A mower's wheel hub is glass-filled nylon, 27.5 mm across, and its 12 mm steel shaft has two flats 10 mm apart. This piece passes the torque from one to the other: up to 12 N m, reversing often, in wet grass and fertiliser. It is moulded into the hub, where 23.5 mm of length is free. The damp nylon should see no more than 10 MPa. The wheel must slide off the shaft for service. The yearly need is 6,000.

Driven directly, the shaft's narrow flats would press on the nylon with a peak of about 70 MPa. A hexagon 19 mm across flats has six faces, each 11 mm wide. Over the full 23.5 mm the peak falls to about 8.5 MPa, inside the limit, and the hub still has at least 2.6 mm of wall at the corners.

The section is the same from end to end, which suits pressing powder in a die round a core rod. At 6,000 a year that avoids broaching a flatted bore in each piece. Stainless powder resists the fertiliser. The bore has 0.06 mm of play on the round and on the flats, so the wheel slides off. The thinnest wall is 3.5 mm.

The part in FreeCAD (millimetres):

```python
"""Wheel insert. It takes the torque from the shaft's two flats, and spreads it over a hexagon in the wheel."""

import math

import FreeCAD as App
import Part
from FreeCAD import Vector

FLOOR = 2.5
WHEEL_HUB_Z = (12, 38)
WHEEL_INSERT = 19  # across its flats
SHAFT_D = 12
SHAFT_FLATS = 10

z0, z1 = WHEEL_HUB_Z[0], WHEEL_HUB_Z[1] - FLOOR
height = Vector(0, 0, z1 - z0)

corner_r = WHEEL_INSERT / 2 / math.cos(math.radians(30))
corners = [
    Vector(corner_r * math.cos(math.radians(a)), corner_r * math.sin(math.radians(a)), z0)
    for a in range(0, 360, 60)
]
hexagon = Part.Face(Part.makePolygon(corners + [corners[0]])).extrude(height)

r = (SHAFT_D + 0.06) / 2
y = (SHAFT_FLATS + 0.06) / 2
x = math.sqrt(r**2 - y**2)
bore = Part.Wire([
    Part.Arc(Vector(x, -y, z0), Vector(r, 0, z0), Vector(x, y, z0)).toShape(),
    Part.LineSegment(Vector(x, y, z0), Vector(-x, y, z0)).toShape(),
    Part.Arc(Vector(-x, y, z0), Vector(-r, 0, z0), Vector(-x, -y, z0)).toShape(),
    Part.LineSegment(Vector(-x, -y, z0), Vector(x, -y, z0)).toShape(),
])

result = hexagon.cut(Part.Face(bore).extrude(height))
Part.show(result)
```
